A 50 N pull on a 2.4 mm fibre cord has to pass from its aramid yarn into the metal post of an LC plug, and the cord's jacket has to be held as well; this part does both, and is fitted from the cord's side. Measured backwards from the plug's front, the post is 3.0 mm across up to a shoulder at 25.9 mm, with grooves 0.2 mm deep at 22.6 and 24.2 mm, each 0.8 mm wide, and continues as a 1.9 mm tail to 29.0 mm that sits inside the jacket, whose wall is 0.3 mm. An elastic boot is later stretched over the part and needs an edge to hold on to; the yearly need is 1,000,000.

One stepped ring can do both jobs in one crimping stroke. I turn it from 6061-T4 aluminium, which is ductile enough to close without splitting.

Before crimping, the barrel's bore is 3.2 mm, which leaves 0.1 mm all round the post for the yarn. The neck's bore is 2.7 mm, so the ring can wait on the 2.4 mm cord. Both walls are 0.35 mm.

Crimped, the barrel closes to 3.0 mm and presses the yarn into both grooves. The neck closes to 2.35 mm, which squeezes the jacket's two walls from 0.6 to 0.45 mm on the tail, a quarter. The barrel's bore ends 0.3 mm behind the post's shoulder, so the ring never bottoms on it. The barrel's front edge, at 21.9 mm and 3.74 mm across, is what the boot closes in front of.

The part in CadQuery (millimetres):

```python
"""LC crimp ring. The barrel is crimped over yarn and post, the neck over jacket and tail."""

from math import radians, sqrt, tan
import cadquery as cq

CORD_D = 2.4
JACKET_BORE = 1.8
JACKET_CRIMPED = 0.75 * (CORD_D - JACKET_BORE)  # both its walls, squeezed by a quarter between a tail and its crimp
YARN_ROOM = 0.3
LC_POST_D = 3.0
LC_POST_TO = 25.9
LC_TAIL_D = 1.9
LC_TAIL_TO = 29.0
LC_RING_FROM, LC_RING_STEP = 21.9, 26.7
LC_RING_D, LC_RING_BORE, LC_NECK_D, LC_NECK_BORE = 3.9, 3.2, 3.4, 2.7  # before crimping


def crimped(d, bore, onto):
    """Outside diameter of a tube after its bore is closed down."""
    return sqrt(d * d - bore * bore + onto * onto)


def turned(*outline):
    return (
        cq.Workplane("XZ")
        .polyline([(d / 2, z) for d, z in outline])
        .close()
        .revolve(360, (0, 0), (0, 1))
    )


def drill_point(d, bore):
    """Length of the cone that a 140 degree drill leaves ahead of a smaller bore."""
    return (d - bore) / 2 * tan(radians(20))


bore = LC_POST_D
neck_bore = LC_TAIL_D + JACKET_CRIMPED

d, neck, floor = crimped(LC_RING_D, LC_RING_BORE, bore), crimped(LC_NECK_D, LC_NECK_BORE, neck_bore), LC_POST_TO + YARN_ROOM

result = turned((bore, LC_RING_FROM), (d, LC_RING_FROM), (d, LC_RING_STEP), (neck, LC_RING_STEP), (neck, LC_TAIL_TO),
              (neck_bore, LC_TAIL_TO), (neck_bore, floor + drill_point(LC_RING_BORE, LC_NECK_BORE)), (bore, floor))
```
